Our control box is folded from 2 mm sheet. Top and bottom already have 26 mm lips turned in at the front, on which the lid's foam gasket is pressed from 6 to 4 mm. The two ends have none, so the gasket would hang over an open edge there. Design what closes that gap.

Inside, the box is 380 mm long between its end plates, and the folded lips are 152 mm apart. The end plates are 2 mm thick, and their front edges also carry the gasket. The seat must be flush with the lips and at least 12 mm wide in all. A mounting rail 350 mm long still has to go in through the front. The lid's screws are all in the long lips. The box hangs outdoors on a wet site machine. Two per box, 600 a year.

The rail sets the limit: 380 - 350 leaves 15 mm at each end. I make the lip 14 mm wide, so the opening is 352 mm and the rail passes with 1 mm at either side. Together with the end plate's edge, the gasket gets 16 mm to sit on.

It is a plain strip, 152 mm long, which just fills the space between the folded lips. Using the box's own 2 mm mild steel brings its face flush with them, so the foam meets no step.

There are no screws here, and the foam presses lightly, so the strip needs no fold or hole. Folding it onto the end plate would add a bend and two corners to fit. Laser cut and welded along its edges, it is powder coated with the box.

CAD program (OpenSCAD, mm):

```openscad
// Box lip. Completes the gasket's seat at each end

$fn = 96;

BOX_H = 204;
BOX_T = 2;
BOX_LIP = 26;
END_LIP = 14;

module box_lip() {
    translate([-END_LIP / 2, -(BOX_H - 2 * BOX_LIP) / 2, 0])
        cube([END_LIP, BOX_H - 2 * BOX_LIP, BOX_T]);
}

box_lip();
```
